- Purpose: turn a potentiometer's shaft with a servo's output gear, without passing on any sideways load, although the two axes may be up to 0.2 mm apart.
- Gear side: a round pocket, 7.4 mm across and 1.9 mm high. Two keys, 1.4 mm wide, stand on opposite sides and reach inward to 2.4 mm from the axis.
- Potentiometer side: a 3 mm shaft through the pocket's centre, with two flats 1.5 mm apart. The flats face the keys.
- Load: only the potentiometer's friction, swinging 100 degrees each way. Lost angle here becomes a position error, so there should be none.
- It is dropped in by hand or machine before a bush closes the pocket.
- Lightly greased surroundings.
- Volume: 100,000 a year.

Two sliding directions at right angles solve the offset. The plate slides along the gear's keys one way and along the shaft's flats the other, with 0.2 mm to spare each way.

Acetal slides well and springs back, and injection moulding forms the whole shape at once. The plate is 7 mm across and 1.7 mm thick, so it has 0.2 mm of float in the pocket's height.

Plain slots with enough clearance to assemble would rattle. The slots are therefore 0.2 mm wider than keys and flats, and small crush ribs in them bite 0.04 mm on each side. They take up the play with little force. Each rib rises on a ramp at both ends and the edges are chamfered, so the plate goes in either way up.

One side of the rim has a flat for the gate, which keeps its stub off the pocket's wall.

CAD program (FreeCAD, mm):

```python
"""Drive plate. Slides on its keys one way and on the potentiometer's flats the other; crush ribs take up the play"""

import FreeCAD as App
import Part
from FreeCAD import Vector

LEAD_IN = 0.3
GATE_ROOM_DEPTH = 0.4
PLATE_D, PLATE_T, PLATE_POCKET_D, KEY_W, KEY_X = 7, 1.7, 7.4, 1.4, 2.2
CRUSH_GAP, CRUSH_BITE, CRUSH_RAMP, CRUSH_PITCH, CRUSH_X = 0.1, 0.04, 0.3, 1.9, 2.9  # the drive plate's crush ribs
PLATE_GATE_Y = PLATE_D / 2 - GATE_ROOM_DEPTH  # a flat on the drive plate's rim keeps its gate's stub off the pocket
POT_SHAFT_D = 3
POT_FLATS = 1.5

rib_r = 2 * (CRUSH_GAP + CRUSH_BITE)

plate = Part.makeCylinder(PLATE_D / 2, PLATE_T)
plate = plate.cut(Part.makeBox(2 * PLATE_D, PLATE_D, PLATE_T, Vector(-PLATE_D, PLATE_GATE_Y, 0)))
slot_w = KEY_W + 2 * CRUSH_GAP
for x in (KEY_X, -KEY_X - PLATE_D):
    plate = plate.cut(Part.makeBox(PLATE_D, slot_w, PLATE_T, Vector(x, -slot_w / 2, 0)))
hole_w, hole_l = POT_FLATS + 2 * CRUSH_GAP, POT_SHAFT_D + PLATE_POCKET_D - PLATE_D
hole = Part.makeBox(hole_w, hole_l, PLATE_T, Vector(-hole_w / 2, -hole_l / 2, 0))
hole = hole.makeFillet(0.2, [e for e in hole.Edges if e.BoundBox.ZLength > PLATE_T / 2])
plate = plate.cut(hole)
plate = plate.makeChamfer(LEAD_IN, [e for e in plate.Edges if e.BoundBox.ZLength < PLATE_T / 2])

# Each rib rises out of the wall on a ramp, at both ends, so that the plate goes in either way up
sections = []
for z, r in ((LEAD_IN, CRUSH_GAP), (LEAD_IN + CRUSH_RAMP, rib_r), (PLATE_T - LEAD_IN - CRUSH_RAMP, rib_r), (PLATE_T - LEAD_IN, CRUSH_GAP)):
    sections.append(Part.makePolygon([Vector(r, 0, z), Vector(0, r, z), Vector(-r, 0, z), Vector(0, -r, z), Vector(r, 0, z)]))
rib = Part.makeLoft(sections, True, True)

ribs = []
for x, y in (
    (POT_FLATS / 2 + rib_r - CRUSH_BITE, CRUSH_PITCH / 2),
    (CRUSH_X, KEY_W / 2 + rib_r - CRUSH_BITE),
):
    for sx in (-1, 1):
        for sy in (-1, 1):
            ribs.append(rib.translated(Vector(sx * x, sy * y, 0)))

result = plate.multiFuse(ribs).removeSplitter()
Part.show(result)
```
